Please draw the front cover, knee to waist, of a human-shaped greeting robot. It should read as two thighs under hips that narrow to a waist. Heights are from the floor, depths forward from the side seam, where the rear cover meets it.

Below, it tucks into the base cover, whose top edge at 520 mm leaves an opening about 488 wide and 127 deep, notched 39 in the middle between the legs. Above, it tucks into the chest cover, whose lower edge at 1,014 leaves about 313 by 145. Two frame straps carry it, 150 wide and 24 high, with faces 84 forward at heights 542 and 966. Three microphones listen through it at 996, 25 apart. The arms hang 238 from the middle at 855, and 250 at 800.

Visitors push it with up to 60 N. We need 100 a year and have little money for tools.

At 100 a year with a small tool budget, I form it from ABS sheet over a single mould, then drill and paint it. The wall is 3 mm. Forming sets the shape: everything must draw off forwards, so the sides have 3 degrees of draft and the cover ends at the side seam, 0.4 mm short of it.

It runs from 514 to 1,022 mm, so 6 mm hides in the base and 8 mm in the chest, and a cover that comes out slightly off size shows no gap. The thighs are about 515 mm wide below the arms, the hips about 465 mm beside them, which leaves the arms free, and the waist is 310 mm. A groove about 40 mm deep parts the thighs and follows the notch in the base. A sharp ledge divides thighs from hips. Groove and ledge also stiffen a sheet that would otherwise flex under a hand. With a sharper bottom, the back of the groove would clear the bottom edge of the lower strap by only 0.4 mm, and a formed sheet can stray further than that. So the floor of the groove comes 2 mm forward, with a rounder bottom that leaves the flanks where they are, and clears the strap by 2.4 mm. That still leaves 2 mm to the notch in the base; a groove made shallower as a whole would leave only about 1.2 mm at its flanks. Three 7 mm holes at 996 mm let sound in to the microphones. The sheet has no fixings of its own: two printed mounts, bonded in behind it, are screwed to the straps, and four printed blocks along the side seams take the rear cover's screws.

CAD program (CadQuery, mm):

```python
"""Body front."""

import math
import cadquery as cq

WALL = 3
DRAFT = 3
SEAM = 0.4  # half the gap between a front and a rear shell
BODY_FROM, BODY_TO = 514, 1022  # the body shells tuck into the chest, and with 2 mm of room or more into the base
GROOVE_WIDTH, GROOVE_ROOT = 36, 8
FLOOR_EASE, FLOOR_WIDTH = 0.044, 7  # between the thighs the groove's floor comes forward by this share of its depth, 2 mm, to clear the lower strap
SKIN_ROWS = {
    "thighs": [(500, 240, 127, 129, 3.3, 45, 0), (525, 241, 129, 130, 3.3, 45, 0), (560, 252, 149, 143, 3.3, 48, 10), (602, 259, 157, 149, 3.2, 50, 32), (645, 256, 159, 151, 3, 44, 57),
               (677, 237, 153, 149, 2.8, 4, 80)],
    "hips": [(689, 240, 161, 155, 2.8, 0, 80), (735, 234, 167, 154, 2.7, 0, 68), (795, 215, 170, 151, 2.7, 0, 48), (855, 176, 162, 142, 2.9, 0, 26), (912, 155, 147, 132, 3.2, 0, 8),
             (975, 155, 144, 131, 3.6, 0, 0), (1035, 155, 144, 131, 3.9, 0, 0)],
}  # a V-shaped crease lies between thighs and hips
SKIN_TURNS = [-4, 0, 6, 13, 21, 29, 37, 45, 53, 60, 67, 73, 78, 82, 85, 87.5]
SKIN_TURNS = [*SKIN_TURNS, 90, *(180 - turn for turn in SKIN_TURNS[::-1])]
SKIN_STEPS = {"thighs": 14, "hips": 20}
MIC_Z, MIC_PITCH, MIC_HOLE = 996, 25, 7


def blend(rows, u):
    """The row at u (0 to 1) on the fair curve that the guide rows steer."""
    beyond = lambda a, b: [2 * p - q for p, q in zip(a, b)]
    guides = [beyond(rows[0], rows[1]), *rows, beyond(rows[-1], rows[-2])]
    k = min(max(int(u * (len(rows) - 1)), 0), len(rows) - 2)
    t = u * (len(rows) - 1) - k
    weights = ((1 - t) ** 3, 3 * t**3 - 6 * t * t + 4, 3 * t * (1 + t - t * t) + 1, t**3)
    return [sum(w * v for w, v in zip(weights, column)) / 6 for column in zip(*guides[k : k + 4])]


def stations(rows, count, columns=3):
    """Values of u at even steps along the outline."""
    fine = [blend(rows, k / 2000)[:columns] for k in range(2001)]
    run = [0]
    for a, b in zip(fine, fine[1:]):
        run.append(run[-1] + math.dist(a, b))
    return [0, *(sum(length <= run[-1] * k / count for length in run) / 2000 for k in range(1, count)), 1]


def solve(rising, goal, low, high):
    for _ in range(40):
        low, high = ((low + high) / 2, high) if rising((low + high) / 2) < goal else (low, (low + high) / 2)
    return low


def oval(turn, fullness):
    """A point of the unit oval: fullness 2 is a circle, 4 a cushion."""
    c, s = math.cos(math.radians(turn)), math.sin(math.radians(turn))
    reach = (abs(c) ** fullness + abs(s) ** fullness) ** (-1 / fullness)
    return reach * c, reach * s


def normal_of(surface, u, turn):
    return (surface(u, turn + 0.1) - surface(u, turn - 0.1)).cross(surface(u + 0.001, turn) - surface(u - 0.001, turn)).normalized()


def skin_surface(stretch):
    """The front half of thighs or hips."""

    def surface(u, turn):
        z, half, depth, _, fullness, groove, rise = blend(SKIN_ROWS[stretch], u)
        across, out = oval(turn, fullness)
        x = -(half - math.tan(math.radians(DRAFT)) * depth * out * (1 - out)) * across
        aside = math.hypot(x, GROOVE_ROOT) - GROOVE_ROOT
        ease = FLOOR_EASE * math.exp(-((x / FLOOR_WIDTH) ** 2)) * (stretch == "thighs")
        valley = groove * (math.exp(-aside / GROOVE_WIDTH) - ease)
        return cq.Vector(x, -(depth - valley) * out, z + rise * aside / (half - GROOVE_ROOT))

    return surface


def sewn(stretches):
    """The solid that lofts through these runs of sections enclose; the first and the last section are flat."""
    sides = [face for sections in stretches for face in cq.Solid.makeLoft(sections).Faces() if face.geomType() != "PLANE"]
    ends = [cq.Face.makeFromWires(stretches[0][0]), cq.Face.makeFromWires(stretches[-1][-1])]
    return cq.Solid.makeSolid(cq.Shell.makeShell([*sides, *ends]))


def mitre(edge, turn, out):
    """How the wall's thickness runs at the lower (0) or upper (1) edge of the ledge between thighs and hips."""
    thighs, hips = skin_surface("thighs"), skin_surface("hips")
    ledge = lambda u, turn: thighs(1, turn) * (1 - u) + hips(0, turn) * u
    other = normal_of(ledge, edge, turn)
    return (out + other) * (1 / (1 + out.dot(other)))


def skin(inset=0):
    """The front half of the body as a solid, inset from its outer face."""
    stretches = []
    for stretch, rows in SKIN_ROWS.items():
        surface, sections = skin_surface(stretch), []
        for u in stations(rows, SKIN_STEPS[stretch]):
            points = [surface(u, turn) - normal_of(surface, u, turn) * inset for turn in SKIN_TURNS]
            if u in (0, 1) and blend(rows, u)[6] > 1:
                points = [surface(u, turn) - mitre(1 - u, turn, normal_of(surface, u, turn)) * inset for turn in SKIN_TURNS]
            elif u in (0, 1):
                points = [cq.Vector(p.x, p.y, points[0].z) for p in points]
            sections.append(cq.Wire.assembleEdges([cq.Edge.makeSpline(points, parameters=SKIN_TURNS), cq.Edge.makeLine(points[-1], points[0])]))
        stretches += [[stretches[-1][-1], sections[0]], sections] if stretches else [sections]
    return sewn(stretches)


def on_skin(stretch, z, x):
    """The plane that touches the outer face in the row at height z, and at x."""
    surface = skin_surface(stretch)
    u = solve(lambda u: blend(SKIN_ROWS[stretch], u)[0], z, 0, 1)
    turn = solve(lambda turn: surface(u, turn).x, x, 0, 180)
    out = normal_of(surface, u, turn)
    return cq.Plane(origin=surface(u, turn), xDir=cq.Vector(0, 0, 1).cross(out), normal=out)


def blank_shell(z0, z1, half_width=500):
    """A formed half shell, trimmed at its seam and at both ends."""
    room = (
        cq.Workplane("XY")
        .box(2 * half_width, 500 - SEAM, z1 - z0, centered=False)
        .translate((-half_width, -500, z0))
    )
    return cq.Workplane(obj=skin()).intersect(room).cut(cq.Workplane(obj=skin(WALL)))


def microphone_holes():
    return [on_skin("hips", MIC_Z, k * MIC_PITCH) for k in (-1, 0, 1)]


shell = blank_shell(BODY_FROM, BODY_TO)
for place in microphone_holes():
    shell = shell.cut(cq.Workplane(place).workplane(offset=-3 * WALL).circle(MIC_HOLE / 2).extrude(5 * WALL))

result = shell
```
